Each wing of a small automaton sweeps about a post and twists about its own spar. This part joins those two axes.

- The axes meet. The spar leans 12° up from square to the post.
- Spar: 3.95 mm journal in a bought plastic liner, 5.5 outside and 8 long, pressed into a reamed seat. Along the spar, outward positive from the crossing, a shoulder on the spar stands at -4.55 and the wing's root at 3.7.
- Post: its end is a flat 5 mm ring, square to the post and 6.5 mm from the crossing. An M2.5 screw comes up through it and reaches 2.7 mm further.
- Load: 13 N from the drive rod, 10 mm inboard on the spar, up to three times a second.
- Indoors, visible, light. 2,000 a year, one design for left and right.

The liner is 8 mm long and there is 8.25 mm between spar shoulder and wing root, so the hub is 8 mm long too and keeps 0.25 mm of end play.

It is milled from 6061 for low moving mass. The outline and the 5.5 mm bore are cut along the spar's axis. The foot is then faced on an angle plate at 12°, so that it meets the post squarely, and tapped in the same holding. Anodising is kept out of the reamed seat.

Because of the slant, the post meets the foot 1.35 mm inboard of the crossing. The hub runs from -4.5 to +3.5, between shoulder and root, and that keeps the whole 5 mm ring on metal. Its width of 7.4 mm leaves 0.95 mm beside the liner.

The M2.5 thread runs from the foot into the bore, about 3.7 mm. The screw uses 2.7 mm of it and ends 1 mm short of the liner. The hub is symmetrical across its width, so one piece serves both wings.

The model, in build123d:

```python
"""Hub."""

import math
from functools import cache
from build123d import *

M25 = 2.5
LINER_D = 5.5
SHOULDER_T = 8
POST_COLLAR, HUB_RISE, HUB_W, HUB_SPAN = 4.5, 15, 7.4, (-4.5, 3.5)
SPAR_RISE = 12


def polar(length, angle, start=(0, 0)):
    return start[0] + length * math.cos(math.radians(angle)), start[1] + length * math.sin(math.radians(angle))


def rounded(corners, grow=0.0):
    """A face inside corners that are rounded by tangent arcs, grown all round by grow."""
    points = [Vector(c[0], c[1]) for c in corners]
    count = len(points)
    ways = [(points[(k + 1) % count] - p).normalized() for k, p in enumerate(points)]
    lengths = [(points[(k + 1) % count] - p).length for k, p in enumerate(points)]
    turns = [math.atan2(ways[k - 1].cross(w).Z, ways[k - 1].dot(w)) for k, w in enumerate(ways)]
    wants = [c[2] * math.tan(abs(t) / 2) if len(c) > 2 else 1e6 for c, t in zip(corners, turns)]
    room = lambda k, other, length: length - min(wants[other % count], length / 2) if wants[other % count] < wants[k] else max(length / 2, length - wants[other % count])
    cuts = [min(wants[k], room(k, k - 1, lengths[k - 1]), room(k, k + 1, lengths[k])) if abs(turns[k]) > 1e-3 else 0 for k in range(count)]
    out = lambda way: Vector(way.Y, -way.X) * math.copysign(1, sum(turns)) * grow
    edges, ends = [], []
    for k, p in enumerate(points):
        middle = (ways[k - 1] + ways[k]).normalized()
        if cuts[k] == 0:
            ends.append((p + out(middle) / math.cos(turns[k] / 2),) * 2)
            continue
        ends.append((p - ways[k - 1] * cuts[k] + out(ways[k - 1]), p + ways[k] * cuts[k] + out(ways[k])))
        crest = p + (ways[k] - ways[k - 1]).normalized() * cuts[k] * math.tan(abs(turns[k]) / 4) + out(middle)
        edges.append(Edge.make_three_point_arc(ends[k][0], crest, ends[k][1]))
    edges += [Edge.make_line(ends[k - 1][1], ends[k][0]) for k in range(count) if (ends[k - 1][1] - ends[k][0]).length > 1e-6]
    face = Face(Wire(edges))
    return face if face.normal_at().Z > 0 else -face


def drilled(at, into, d, depth):
    return Solid.make_cylinder(d / 2, depth, Plane(Vector(at), z_dir=into))


HUB_FLOOR = HUB_RISE - SHOULDER_T / 2 - POST_COLLAR


@cache
def make_hub():
    """x along the spar; the post meets its slanted floor squarely."""
    post = Vector(*polar(1, 90 - SPAR_RISE))
    with BuildPart() as hub:
        with BuildSketch(Plane.YZ.offset(HUB_SPAN[0])):
            add(rounded([(-9, -HUB_W / 2, 0), (4, -HUB_W / 2, 3), (4, HUB_W / 2, 3), (-9, HUB_W / 2, 0)]))
            Circle(LINER_D / 2, mode=Mode.SUBTRACT)
        extrude(amount=HUB_SPAN[1] - HUB_SPAN[0])
        split(bisect_by=Plane(post * -HUB_FLOOR, z_dir=post))
        add(drilled((0, 0, 0), -post, M25, HUB_FLOOR), mode=Mode.SUBTRACT)
    return hub.part


result = make_hub()
```
